- Keeps fingers out of the three rollers that drive a conveyor belt from below, and comes off for a belt change.
- Datum: the drive roller's axis, at the belt's middle.
- Two side plates, 8 thick with inner faces 40 apart, carry the rollers. Each is 92 long, centred on the axis; its lower edge is 26 below, with corners of radius 8.
- Each plate has an M4 thread, 6 deep, in both end faces, at axis height and 24 from the belt's middle.
- Roller and belt reach 20.8 below the axis; the outer rollers reach 44 to each end.
- The belt's return run passes 26.2 above the axis at both ends.
- A gearbox case begins 42 in front of the middle; its motor, at the right end, begins 34 in front.
- The deck lies 44 below the axis. Behind the plates there are only loose leads.
- ISO 13857: a slot up to 4 wide needs 2 mm to the danger point.
- Knocks by hand only. 20 a year.

The side plates already close front and rear, so what is missing is a floor and two ends. One U of 3 mm aluminium sheet, cut by laser and bent twice, gives all three without a joint.

Inside it is drawn 92 wide, just as long as the plates, which leaves no play. So it must be bent to between 92.2 and 92.7: then it slips over the plates' ends, and the screws draw it tight. Its floor meets their lower edges, 5.2 under the belt on the drive roller. The inner bend radius of 4 clears the plates' corners of 8. The ends rise to 23 above the axis and leave a slot of 3.2 under the belt, narrow enough for the 4 mm rule. At 60 wide, the sheet covers both plates with 2 to spare at each side and stays 12 short of the gearbox case and 4 short of the motor.

Four M4 screws enter from the ends. Their holes lie well away from the bends, so the laser cuts them too.

For a belt change the guard slides off to the rear, with the leads there lifted aside. It can't come off downward: its ends would have to drop 49, and the deck leaves 15 under it. The motor bars the way to the front.

CAD program (build123d, mm):

```python
"""Nip guard. Shuts in the drive's rollers from below and from both ends. Its underside is z = 0."""

from build123d import *

CLEAR = {3: 3.4, 4: 4.5, 5: 5.5, 6: 6.6}
THIN = 3
BEND_R = 4
BEAM = 40
DRIVE_Z = 84
CHEEK_W = 92
CHEEK_T = 8
CHEEK_LOW = 26
GUARD_TOP = 107  # 3.2 under the belt
X, Y, Z = Vector(1, 0, 0), Vector(0, 1, 0), Vector(0, 0, 1)
TOP = (Align.CENTER, Align.CENTER, Align.MAX)
SIDES = (-1, 1)


def on(at, way=Z, across=None):
    """A place whose z points along way."""
    return Plane(at, x_dir=across, z_dir=way).location


def corners(x, y):
    return [(i * x, j * y) for i in SIDES for j in SIDES]


def hole(at, way, d, depth, lead=0.0):
    """A hole into the face that looks along way, with a 45 degree mouth."""
    with Locations(on(at, way)):
        Cylinder(d / 2, depth, align=TOP, mode=Mode.SUBTRACT)
        if lead:
            Cone(d / 2, d / 2 + lead, lead, align=TOP, mode=Mode.SUBTRACT)


def outline(points):
    """A face through points; a third number rounds that corner, a negative one chamfers it."""
    with BuildSketch() as sketch:
        Polygon(*[p[:2] for p in points], align=None)
        for x, y, size in (p for p in points if len(p) > 2):
            corner = sketch.vertices().sort_by_distance((x, y, 0))[0]
            fillet(corner, size) if size > 0 else chamfer(corner, -size)
    face = sketch.face()
    return face if face.normal_at().Z > 0 else -face


def strip(points, t, r):
    """The section of sheet that is bent along a centre line."""
    line = [Vector(p) for p in points]
    ways = [(b - a).normalized() for a, b in zip(line, line[1:])]
    flanks = {-1: [], 1: []}
    for p, u, v in zip(line, ways[:1] + ways, ways + ways[-1:]):
        mitre, turn = Z.cross(u + v) / (1 + u.dot(v)) * t / 2, u.cross(v).Z
        for side, flank in flanks.items():
            q = p + mitre * side
            flank.append((q.X, q.Y, r if turn * side > 0 else r + t) if abs(turn) > 0.01 else (q.X, q.Y))
    return outline(flanks[-1] + flanks[1][::-1])


def front_view(face, y0, y1, mode=Mode.ADD):
    """Extrudes an (x, z) outline from y0 to y1."""
    extrude(Plane.XZ.offset(-y0) * face, y1 - y0, dir=Y, mode=mode)


reach, axis, half = (CHEEK_W + THIN) / 2, CHEEK_LOW + THIN, BEAM / 2 + CHEEK_T
top = axis + GUARD_TOP - DRIVE_Z
with BuildPart() as part:
    front_view(strip([(-reach, top), (-reach, THIN / 2), (reach, THIN / 2), (reach, top)], THIN, BEND_R), -half - 2, half + 2)
    for end, side in corners(1, 1):
        hole((end * (CHEEK_W / 2 + THIN), side * (half - CHEEK_T / 2), axis), X * end, CLEAR[4], THIN)

result = part.part
```
